- Covers the worm drive on a rover's steering head and holds its angle sensor. Six a year; sand, rain, knocks.
- Datum: the steering axis on the base plate's top; y inboard, z up.
- Base plate: 128 mm wide, ends at x = -80, M3 threads at x = 30 and -18, y = ±57. On two heads in three a steering bracket stands across its full width, from x = 60 outward.
- Worm wheel, 94 mm across, on the axis. The spindle, 23 mm, ends at z = 42; a 3.5 mm felt ring on its shoulder at z = 36 wants 1 mm of squeeze.
- Worm axis: x = -55, z = 22, along y. Its yoke's upper corners lie 15 mm aside of that axis and 14 mm above it.
- The 37 mm motor starts at y = 34 and runs inboard. It is in place before the cover is lowered. A separate motor shroud screws on at y = 51, 27 mm above the worm axis and 27 mm towards the spindle.
- Sensor: M10 bush at x = 43.1, y = 34.9, with a 25 mm pinion below.
- Two in-line cable plugs of TPU, 6.5 mm thick, need holding on top. Each has a 5.5 mm neck from 5 to 7.5 mm either side of its middle.

It has to drop over a motor that already stands in place. So the inboard end has a 38 mm slot, open downward, which the shroud closes later.

The rest wraps the mechanism with 2.5 mm walls; the slot thins the barrel's foot beside the motor to 1.5 mm, and the seam leaves 1.7 mm in the barrel's end. A case 102 mm wide clears the sensor pinion by about 1 mm. A 47 mm barrel has 21 mm of radius inside, and the yoke's corners reach 20.5. The roof's inside is at z = 38.5, which gives the felt its squeeze.

A flange 5 mm thick takes four screws into the base. Two bosses with 2.3 mm holes take tapping screws for the shroud, and two saddles on the roof snap round the plugs.

Slot, barrel, bosses and saddles face four ways, so a mould would need slides, for six covers a year. Printing in PA12 powder makes it in one piece without supports, and the nylon takes knocks and lets the saddles spring.

The barrel's raised end, with its seam and lug, has no working purpose.

The part in CadQuery (millimetres):

```python
"""Left steering cover. On the steering axis, but z = 0 is the wheel axle's height: the base plate's top is at z = 244.
Drawn right-handed, with x reversed, and mirrored at the end."""

import math
import cadquery as cq

BASE_Z, BASE_T, BASE_X, BASE_W = 234, 10, (-72, 80), 128
BASE_TOP = BASE_Z + BASE_T
SPINDLE_NECK = 23
WORM_MODULE = 1.5
WORM_D = 20
WORM_TEETH = 60
WORM_Z = 266
WORM_X = (WORM_D + WORM_MODULE * WORM_TEETH) / 2
WORM_SHOULDER = 26
BLOCK_T = 8
STEER_MOTOR_D = 37
SENSOR_MODULE, SENSOR_GEAR_TEETH, SENSOR_TEETH, SENSOR_ANGLE = 1, 88, 23, 141
COVER_X, COVER_W, COVER_TOP, COVER_WALL, COVER_FLANGE, BARREL_D = -59.5, 102, 285, 2.5, 5, 47
BARREL_CAP, BARREL_SEAM, BARREL_LUG = 3, 0.8, (9, 210)  # the barrel's end cap stands proud, with a seam round it and a lug: across, angle
COVER_SCREWS = [(x, y) for x in (-30, 18) for y in (-57, 57)]
SHROUD_EAR = 27
HEAD_PLUG, HEAD_PLUG_AT = (6.5, 40), [(-38, -14), (-50, -14)]  # in-line plugs of steering motor and angle sensor
HEAD_PLUG_Z = COVER_TOP + HEAD_PLUG[0] / 2 + 0.5
CLEAR = {2: 2.4, 3: 3.4, 4: 4.5, 5: 5.5, 6: 6.6, 8: 9}


def polar(r, angle):
    return r * math.cos(math.radians(angle)), r * math.sin(math.radians(angle))


def block(xs, ys, zs):
    return cq.Workplane("XY", origin=(xs[0], ys[0], zs[0])).box(
        xs[1] - xs[0], ys[1] - ys[0], zs[1] - zs[0], centered=False
    )


def about(middle, size):
    return middle - size / 2, middle + size / 2


def across(y):
    """The plane square to the worm's axis at y, facing -y."""
    return cq.Workplane("XZ", origin=(WORM_X, y, WORM_Z))


def barrel(r, width, y, length):
    """A round along the worm's axis, from y towards -y, with a straight-sided foot down to the base."""
    height = WORM_Z - BASE_TOP
    foot = across(y).center(0, -height / 2).rect(width, height).extrude(length)
    return across(y).circle(r).extrude(length).union(foot)


SENSOR_AT = polar(SENSOR_MODULE * (SENSOR_GEAR_TEETH + SENSOR_TEETH) / 2, SENSOR_ANGLE)
SHROUD_EARS = (90, 180)


def cover_body(inset):
    """The gear case with its worm barrel, or the room inside it."""
    half = COVER_W / 2 - inset
    return (
        block((COVER_X + inset, WORM_X), (-half, half), (BASE_TOP, COVER_TOP - inset))
        .edges("|Z and <X")
        .fillet(10 - inset)
        .union(barrel(BARREL_D / 2 - inset, BARREL_D - 6 - 2 * inset, half, 2 * half + BARREL_CAP))
    )


wall = COVER_W / 2
ears = [polar(SHROUD_EAR, a) for a in SHROUD_EARS]

# the top's rim
cover = (
    block((COVER_X - 2.5, WORM_X), about(0, COVER_W + 5), (COVER_TOP - 4, COVER_TOP))
    .edges("|Z")
    .fillet(12.5)
    .cut(block((0, WORM_X), (wall, wall + 5), (COVER_TOP - 4, COVER_TOP)))
    .cut(block((COVER_X - 5, COVER_X), about(0, BASE_W), (COVER_TOP - 4, COVER_TOP)))
)
cover = cover.union(cover_body(0))

# the barrel's end cap
cover = cover.cut(
    across(-wall - BARREL_CAP)
    .circle(BARREL_D / 2 - 2.5)
    .circle(BARREL_D / 2 - 2.5 - BARREL_SEAM)
    .extrude(-BARREL_SEAM)
)
cover = cover.union(
    across(-wall)
    .pushPoints([polar(BARREL_D / 2, BARREL_LUG[1])])
    .circle(BARREL_LUG[0] / 2)
    .extrude(BARREL_CAP + 1)
)

flange = (
    block((COVER_X, BASE_X[1]), about(0, BASE_W - 4), (BASE_TOP, BASE_TOP + COVER_FLANGE))
    .edges("|Z")
    .fillet(8)
)
cover = (
    cover.union(flange)
    .cut(block((-100, 100), (-100, 100), (BASE_TOP - 10, BASE_TOP)))
    .cut(cover_body(COVER_WALL))
    .union(across(wall).pushPoints(ears).circle(9 / 2).extrude(9))
)

for x, y in HEAD_PLUG_AT:  # saddles of the plugs
    cover = cover.union(
        block(about(x, HEAD_PLUG[0] + 2.5), about(y, 14), (COVER_TOP, HEAD_PLUG_Z + 1.8))
    )
    for d, length in ((HEAD_PLUG[0] + 0.1, 10.2), (HEAD_PLUG[0] - 0.9, 14)):
        cover = cover.cut(
            cq.Workplane("XZ", origin=(x, y + length / 2, HEAD_PLUG_Z)).circle(d / 2).extrude(length)
        )

# drops over the motor
cover = cover.cut(
    barrel(
        STEER_MOTOR_D / 2 + 0.5,
        STEER_MOTOR_D + 1,
        BASE_W / 2,
        BASE_W / 2 - WORM_SHOULDER - BLOCK_T + 1,
    )
)

top = cq.Workplane("XY", origin=(0, 0, COVER_TOP))
cover = (
    cover.cut(across(wall).pushPoints(ears).circle(2.3 / 2).extrude(8))
    .cut(top.circle((SPINDLE_NECK + 1) / 2).extrude(-COVER_WALL))
    .cut(top.pushPoints([SENSOR_AT]).circle(10.3 / 2).extrude(-COVER_WALL))
    .cut(
        cq.Workplane("XY", origin=(0, 0, BASE_TOP))
        .pushPoints(COVER_SCREWS)
        .circle(CLEAR[3] / 2)
        .extrude(COVER_FLANGE)
    )
)

result = cover.mirror("YZ")
```
